Gripper fingers are changed often and must return to the same place on their jaw. Each finger has two M4 screws, and something round each screw has to locate it. Taking the jaw's top face as zero, the jaw has a 6 mm seat going 3 mm down, with the M4 thread below it. The finger has a 6 H7 counterbore going 2.5 mm up. The locating piece must stay in the jaw when the finger comes off, and the finger must slip on by hand. The jaw is hardened steel; fingers may be steel or aluminium. Six go into each gripper, 1,800 a year.

A plain sleeve does this, with two fits on one outside diameter. The lower 3 mm is 6.02 mm, a press fit in the jaw. The upper 2 mm is 5.995 mm and slips into the finger's H7 bore. At 5 mm overall it stays 0.5 mm short of the counterbore's floor, so the finger seats on the jaw's face and not on the sleeve.

The bore is 4.2 mm, which clears the M4 screw and leaves a 0.9 mm wall. Both outer ends have a 0.3 mm chamfer to start them in their holes.

Fingers going on and off would wear a soft sleeve, so it is C45, turned from bar, hardened, ground to the two diameters and blackened.

The model, in OpenSCAD:

```openscad
// Centring sleeve. Its z = 0 is its lower end, on the floor of the seat, 3 mm under the jaw's top face.

$fn = 96;

EDGE = 0.3;  // broken edges
SLEEVE_D = 6;
SLEEVE_BORE = 4.2;
SLEEVE_L = 5;
SLEEVE_PROUD = 2;
SLEEVE_PRESS = 0.02;  // tight in the jaw
SLEEVE_SLIP = 0.005;  // h6 for the 6 H7 counterbore of a finger

module sleeve() {
    press_r = (SLEEVE_D + SLEEVE_PRESS) / 2;
    slip_r = (SLEEVE_D - SLEEVE_SLIP) / 2;
    seat_l = SLEEVE_L - SLEEVE_PROUD;

    rotate_extrude()
        polygon([
            [SLEEVE_BORE / 2, 0],
            [press_r - EDGE, 0],
            [press_r, EDGE],
            [press_r, seat_l],
            [slip_r, seat_l],
            [slip_r, SLEEVE_L - EDGE],
            [slip_r - EDGE, SLEEVE_L],
            [SLEEVE_BORE / 2, SLEEVE_L]
        ]);
}

sleeve();
```
